The drone's camera has to stand ahead of its control board, close behind the nose window. Origin: the board's centre on its front face, z towards the nose, y up.

M3 × 25 screws pass your part and the 1.6 mm board at x ±27, y ±20, into pillars with 6 mm of thread. The camera is a 32 mm square board with holes 28 mm apart for 2.2 mm tapping screws. It is 22 mm from its rear face to the lens front, with a socket 4 mm deep behind its centre. The window's ledge is at z 45.4, and the lens should end just short of it. Leave the board's sockets and leads free.

Also carry a self-adhesive leak probe, 16 × 5 × 4 mm, with its tip at z 38.4 and its centre at y −35.5. The dome must lift off without unplugging anything; its inside there is 42 mm from the axis, and ends ahead in a flat at z 39.4, whose 30 mm opening takes the lens. The space is dry, the camera weighs 14 g, and we need two a year.

The lens should end just short of z 45.4 and the camera is 22 mm long, so its board sits at z 22, which leaves 1.4 mm. At two a year, with 14 g to carry, I print the mount in sintered PA12.

Four 7 mm legs, 18 mm high, stand on the control board. With the board they take up 19.6 mm of the M3 × 25 screws, which leaves 5.4 mm for the pillars. Diagonal bars join the legs to a 35 mm square plate, 3 mm thick, and the sides stay open for leads. Four bosses, 4 mm high, lift the camera by the depth of its socket, and a 20 mm hole lets its lead through. The bosses have 1.8 mm pilot holes for the tapping screws.

A 4 mm thick bracket runs down from the plate and forward to z 37.4. The probe sticks to its side, about 4 mm inside the dome's wall and 1 mm short of its flat, and stays behind when the dome comes off.

CAD program (FreeCAD, mm):

```python
"""Camera mount."""

import math
import FreeCAD as App
import Part
from FreeCAD import Vector

CLEAR = {2: 2.4, 3: 3.4, 4: 4.5, 5: 5.5}  # clearance holes by thread
NOSE_INSIDE_Z = 40
FLANGE_FRONT = -62
TRAY_T = 4
TRAY_FRONT = FLANGE_FRONT + TRAY_T
BOARD_T = 1.6
CRADLE_H = 42
DECK_Z, DECK_T = TRAY_FRONT + CRADLE_H, 3
DECK_FRONT = DECK_Z + DECK_T
CONTROL_HOLES = (54, 40)
CONTROL_STANDOFF = 12
CONTROL_Z = DECK_FRONT + CONTROL_STANDOFF
MOUNT_Z, MOUNT_H, MOUNT_T, MOUNT_BOSS_H = CONTROL_Z + BOARD_T, 18, 3, 4
CAMERA_W = 32
CAMERA_HOLES = 28
PROBE_W = 5
PROBE_H = 4
NOSE_PROBE_Y, NOSE_PROBE_TIP, BRACKET_T, BRACKET_TOP_W = -35.5, NOSE_INSIDE_Z - 1, 4, 6  # on a bracket of the camera mount, so that the dome comes off without a lead


def corners(size):
    return [(x * size[0] / 2, y * size[1] / 2) for x in (-1, 1) for y in (-1, 1)]


def slot(length, width, z):
    x, r = length / 2, width / 2
    outline = [
        Part.LineSegment(Vector(-x, -r, z), Vector(x, -r, z)),
        Part.Arc(Vector(x, -r, z), Vector(x + r, 0, z), Vector(x, r, z)),
        Part.LineSegment(Vector(x, r, z), Vector(-x, r, z)),
        Part.Arc(Vector(-x, r, z), Vector(-x - r, 0, z), Vector(-x, -r, z)),
    ]
    return Part.Face(Part.Wire([e.toShape() for e in outline]))


posts = [Part.makeCylinder(3.5, MOUNT_H, Vector(x, y, 0)) for x, y in corners(CONTROL_HOLES)]

plate_w = CAMERA_W + 3
plate = Part.makeBox(plate_w, plate_w, MOUNT_T, Vector(-plate_w / 2, -plate_w / 2, MOUNT_H - MOUNT_T))
plate = plate.makeFillet(3, [e for e in plate.Edges if e.BoundBox.ZLength > MOUNT_T / 2])
arms = []
for side in (-1, 1):
    arm = slot(math.hypot(*CONTROL_HOLES), 7, MOUNT_H - MOUNT_T).extrude(Vector(0, 0, MOUNT_T))
    arm.rotate(Vector(0, 0, 0), Vector(0, 0, 1), side * math.degrees(math.atan2(CONTROL_HOLES[1], CONTROL_HOLES[0])))
    arms.append(arm)

edge, low, tip = -CAMERA_W / 2 - 1, NOSE_PROBE_Y - PROBE_W / 2, NOSE_PROBE_TIP - MOUNT_Z - 1
# bracket for the nose's leak probe
profile = [(edge, MOUNT_H - MOUNT_T), (low, MOUNT_H - MOUNT_T), (low, tip), (low + BRACKET_TOP_W, tip), (edge, MOUNT_H)]
points = [Vector(-PROBE_H / 2, y, z) for y, z in profile]
bracket = Part.Face(Part.makePolygon(points + points[:1])).extrude(Vector(-BRACKET_T, 0, 0))

camera_corners = corners((CAMERA_HOLES, CAMERA_HOLES))
bosses = [Part.makeCylinder(2.8, MOUNT_BOSS_H, Vector(x, y, MOUNT_H)) for x, y in camera_corners]

mount = plate.multiFuse(arms + posts + [bracket] + bosses).removeSplitter()

holes = [Part.makeCylinder(10, MOUNT_T + 2, Vector(0, 0, MOUNT_H - MOUNT_T - 1))]
holes += [Part.makeCylinder(0.9, MOUNT_H + MOUNT_BOSS_H + 2, Vector(x, y, -1)) for x, y in camera_corners]
holes += [Part.makeCylinder(CLEAR[3] / 2, MOUNT_H + 2, Vector(x, y, -1)) for x, y in corners(CONTROL_HOLES)]

result = mount.cut(holes).removeSplitter()
Part.show(result)
```
